This carrier holds the relay board and 24 V supply off the back of a chiller's flat front panel, so that they can be wired on the bench. From a centre on the panel, seen from inside, in mm: the supply (0.38 kg, 52 wide) has 4.5 holes at (-62, ±80); the 110 × 90 board, centred at (28, 0), has 3.2 holes 100 × 80 apart and needs 6 of air behind it; its 121 × 144 cover has 4.5 holes at (-24, -81) and (80, 81); push-in cable mounts, with heads 8 × 10 and legs reaching 5 behind the face, need 4.8 holes at (98, -35), (76, -116), (-20, -116), (-98, -55), (-98, 90), (14, 90) and (55, 90). The panel gives room from x -135 to 135 and y -150 to 114, and 3,000 are wanted a year.

Screws and cable mounts need space behind the sheet they sit in, so the plate is a hat: a top 220 mm wide that stands 12 mm off the panel on two 14 mm feet. The mounts' legs reach 5 mm behind its face, which leaves 7 mm to the panel. It is punched from 1.21 mm steel and bent four times. The feet are spot welded to the panel, so no screw heads show in front, and both are then powder coated together. After welding no hand can hold a nut behind the plate, so the supply and the board's cover screw into M4 collars drawn from the sheet. The board sits on threaded standoffs clinched into four 4.2 mm holes. Supply and cover together span 177 mm, and the 220 mm top leaves room for the cable mounts beside them. The top runs 10 mm past the lowest mounts' centres.

The part in CadQuery (millimetres):

```python
"""Electrics plate."""

import cadquery as cq

T = 1.21  # all sheet steel; the inside radius of bends is the same
COLLAR = 1.2
PLATE_W = 220
PLATE_YS = (-126, 105)
PLATE_RISE = 12
PLATE_FOOT = 14
SUPPLY_X, SUPPLY_PITCH = -62, 160
BOARD_X = 28
BOARD_HOLES = (100, 80)
EARS = [(-52, -81), (52, 81)]
PUSH_HOLE = 4.8
PLATE_TIES = {"plug": (98, -35, 0), "loads": (76, -116, 90), "feed": (-20, -116, 90), "side": (-98, -55, 0), "top": (-98, 90, 0),
              "link": (14, 90, 0), "controls": (55, 90, 0)}  # place and turn of each push mount

x, foot = PLATE_W / 2, PLATE_W / 2 + PLATE_FOOT
outline = [
    (-foot, 0), (-x + T, 0), (-x + T, PLATE_RISE - T), (x - T, PLATE_RISE - T), (x - T, 0), (foot, 0),
    (foot, T), (x, T), (x, PLATE_RISE), (-x, PLATE_RISE), (-x, T), (-foot, T),
]

# Bent sheet
plate = (
    cq.Workplane("XZ", origin=(0, sum(PLATE_YS) / 2, 0))
    .polyline(outline)
    .close()
    .extrude((PLATE_YS[1] - PLATE_YS[0]) / 2, both=True)
    .edges("|Y exc (<X or >X or <Z or >Z)")
    .fillet(T)
    .edges("(|Y and (<Z or >Z)) exc (<X or >X)")
    .fillet(2 * T)
)

# Extruded and tapped holes, then the board's holes and those of the push mounts
taps = [(SUPPLY_X, s * SUPPLY_PITCH / 2) for s in (-1, 1)] + [(BOARD_X + ex, ey) for ex, ey in EARS]
plate = (
    plate.copyWorkplane(cq.Workplane("XY", origin=(0, 0, PLATE_RISE)))
    .pushPoints(taps)
    .circle((4 + T) / 2)
    .extrude(-T - COLLAR)
    .pushPoints(taps)
    .hole(4)
    .pushPoints([(tx, ty) for tx, ty, _ in PLATE_TIES.values()])
    .hole(PUSH_HOLE)
    .center(BOARD_X, 0)
    .rarray(*BOARD_HOLES, 2, 2)
    .hole(4.2)
)

result = plate
```
